A tool-release cylinder floats 0.8 mm along a spindle's axis. This piece carries it. Datum: front face; angles about the axis.

- Front: a 95 mm catch plate, four M5 screws on 85 mm at 40°, 90°, 250° and 300°.
- Three 6 mm guide screws on the same circle at 110°, 230° and 350°, with 9 mm springs pressing on this piece.
- Slides in a 60 mm housing bore from 36 to 49 mm, and keeps drips out.
- A 46 mm shaft collar and a 32 mm sensor target turn inside.
- M5 × 0.5 sensors at 18 mm (292°) and 24 mm (274°); M5 breather at 65 mm, 120°.
- Motor leads pass at 170°, outside 33 mm from the axis; one M4 earth screw.
- Rear: 16 mm push rod; 30 mm return spring (0.4 kN) seated at 79 mm; cylinder and lock ring on M58 × 1.5, from 87 to at most 107 mm.
- Pull: 5.0 kN.
- 600 a year.

The neck is turned from 6061, with slideway and thread in one chucking so that the cylinder sits true to the slide. It is then drilled and hard-anodised against wear. The coating insulates, so the M4 earth thread and a 10 mm spot round it on the flange's rear face are masked and stay bare. So is the M58 thread, here and in the cylinder, and it is greased against seizing: without both the cylinder is not safely earthed.

The 59.9 mm slideway runs 0.05 mm clear all round. A 2 mm O-ring in its groove is squeezed 15% and stays within the housing's bore over the whole float. The 48 mm bore clears the shaft's collar by 1 mm. Under the groove 4.3 mm of wall remains: 5,000 / 706 mm² = 7.1 MPa. The wall also gives the sensors and breather nearly 6 mm of thread.

An 8 mm flange takes plate screws, guide screws and springs on one circle, and a flat 32 mm from the axis lets the motor leads past. At the rear an 8 mm wall with a 19 mm hole seats the return spring and passes the rod. The thread ends at 106 mm, 1 mm short of its limit.

The model, in CadQuery:

```python
"""Neck."""

import math
import cadquery as cq

M4 = (4, 0.7)
M5 = (5, 0.8)
M5_FINE = (5, 0.5)
M58 = (58, 1.5)
M5_CLEAR = 5.5
EDGE = 0.3
RELIEF_W = 3
RELIEF = 2.3
RUN = 0.1
GROOVE_W = {1.5: 2, 2: 2.65, 2.5: 3.15}  # by the O-ring's cord
NECK_D = 60
LOCK_RING_AT = 478
POWER = 170
BREATHER = 120
BREATHER_AT = 456
NECK_SEAL_AT = 434
NECK_ROOT_D = 56.6
SERVICE = 280
SUPPORT_CIRCLE = 85
BOND = 126
BOND_CIRCLE = 74
CLAMPED = 2
STROKE = 7
TARGET_AT = 417
SENSORS = [(SERVICE + 12, TARGET_AT - STROKE - 1), (SERVICE - 6, TARGET_AT - CLAMPED)]  # released, clamped
NECK_AT = 391
CATCH_D = 46
PLATE_D = 95
NECK_FLANGE_L = 8
GUIDE_D = 6
CABLE_FLAT = 32
RETURN_SEAT_AT = 470
STEP_AT = 498
NECK_WALL = 8
ROD_HOLE_D = 19
RETURN_SPRING_D = 30
NECK_L = STEP_AT - 1 - NECK_AT
GUIDES, PLATE_SCREWS = [POWER + 60 + 120 * k for k in range(3)], [POWER + a for a in (-130, -80, 80, 130)]


def polar(circle, angle):
    a = math.radians(angle)
    return circle / 2 * math.cos(a), circle / 2 * math.sin(a)


def flange_holes(circle, angles, d):
    return (cq.Workplane("XY").pushPoints([polar(circle, angle) for angle in angles])
            .circle(d / 2).extrude(NECK_FLANGE_L + 1))


def cross_hole(angle, z, d):
    return (cq.Workplane("YZ", origin=(0, 0, z)).circle(d / 2).extrude(NECK_D / 2)
            .rotate((0, 0, 0), (0, 0, 1), angle))


thread_start, seat = LOCK_RING_AT - NECK_AT, RETURN_SEAT_AT - NECK_AT
flange_r, neck_r, thread_r = PLATE_D / 2, (NECK_D - RUN) / 2, M58[0] / 2
relief_r = (M58[0] - RELIEF) / 2
catch_r, rod_r, spring_r = (CATCH_D + 2) / 2, ROD_HOLE_D / 2, (RETURN_SPRING_D + 1) / 2
neck_edge, thread_edge = 0.8, 0.9

# Turned body
result = (
    cq.Workplane("XZ")
    .polyline([
        (catch_r + EDGE, 0),
        (flange_r - EDGE, 0),
        (flange_r, EDGE),
        (flange_r, NECK_FLANGE_L - EDGE),
        (flange_r - EDGE, NECK_FLANGE_L),
        (neck_r, NECK_FLANGE_L),
        (neck_r, thread_start - RELIEF_W - neck_edge),
        (neck_r - neck_edge, thread_start - RELIEF_W),
        (relief_r, thread_start - RELIEF_W),
        (relief_r, thread_start),
        (thread_r - thread_edge, thread_start),
        (thread_r, thread_start + thread_edge),
        (thread_r, NECK_L - thread_edge),
        (thread_r - thread_edge, NECK_L),
        (spring_r + EDGE, NECK_L),
        (spring_r, NECK_L - EDGE),
        (spring_r, seat),
        (rod_r, seat),
        (rod_r, seat - NECK_WALL),
        (catch_r, seat - NECK_WALL),
        (catch_r, EDGE),
    ])
    .close()
    .revolve(360, (0, 0, 0), (0, 1, 0))
)

# Seal groove
result = result.cut(
    cq.Workplane("XY", origin=(0, 0, NECK_SEAL_AT - NECK_AT - GROOVE_W[2] / 2))
    .circle(NECK_D / 2).circle(NECK_ROOT_D / 2).extrude(GROOVE_W[2])
)

# Guide holes, screw holes and earth thread
result = (
    result
    .cut(flange_holes(SUPPORT_CIRCLE, GUIDES, GUIDE_D + 0.2))
    .cut(flange_holes(SUPPORT_CIRCLE, PLATE_SCREWS, M5_CLEAR))
    .cut(flange_holes(BOND_CIRCLE, [BOND], M4[0]))
)

# Breather and sensors
result = result.cut(cross_hole(BREATHER, BREATHER_AT - NECK_AT, M5[0]))
for angle, at in SENSORS:
    result = result.cut(cross_hole(angle, at - NECK_AT, M5_FINE[0]))

# Cable flat
result = result.cut(
    cq.Workplane("XY")
    .box(CABLE_FLAT, 3 * CABLE_FLAT, NECK_FLANGE_L, centered=(False, True, False))
    .translate((CABLE_FLAT, 0, 0))
    .rotate((0, 0, 0), (0, 0, 1), POWER)
)
```
